Six insulated motor leads, each 5 mm thick, pass through a slot in the top wall of an aluminium motor housing, and this part must keep the slot's edges from cutting them. The slot is 33 x 20 mm with round ends, its long side across the motor. The wall's flat top lies 65 mm above the motor's axis, and its inside is a bore of 60 mm radius. A gasketed part sits on the flat, so nothing may stand above it. Inside, winding parts begin 58.5 mm from the axis. The air there may reach 130 °C. We need 6,000 a year.

Heat and soft edges decide the material: silicone stands 130 °C and does not cut the leads. I compression mould it as a plain sleeve, parted at its top face, to be bonded into the slot.

The outside is 32.9 x 19.9 mm at the top, 0.1 mm under the slot, so it slips in. The wall is about 1 mm, which leaves an opening of nearly 31 x 18 mm for the six leads. Half a degree of draft on both faces lets it leave the mould.

The top is flush with the housing. The lower edge is cut to a radius of 59.2 mm about the motor's axis, so it stands 0.8 mm past the metal edge all round and still clears the winding parts by 0.7 mm. A flat lower edge could not do both: the wall is 5 mm thick at mid-slot and thicker toward the slot's ends.

The part in CadQuery (millimetres):

```python
"""Lead bush. Lines the slot for the power leads. Z up from the housing's top; its lower edge follows the bore."""

import cadquery as cq

FRAME = 130
HALF = FRAME / 2
DRAFT = 1
LEAD_SLOT = (33, 20)
BUSH_WALL, BUSH_R = 1, 59.2  # the bush ends just inside the bore

opening = (
    cq.Workplane("XY", origin=(0, 0, -10))
    .slot2D(*(size - 2 * BUSH_WALL for size in LEAD_SLOT))
    .extrude(10, taper=DRAFT / 2)
)
bore = cq.Workplane("XZ", origin=(0, 0, -HALF)).circle(BUSH_R).extrude(LEAD_SLOT[1], both=True)

result = (
    cq.Workplane("XY")
    .slot2D(*(size - 0.1 for size in LEAD_SLOT))
    .extrude(-10, taper=DRAFT / 2)
    .cut(opening)
    .cut(bore)
)
```
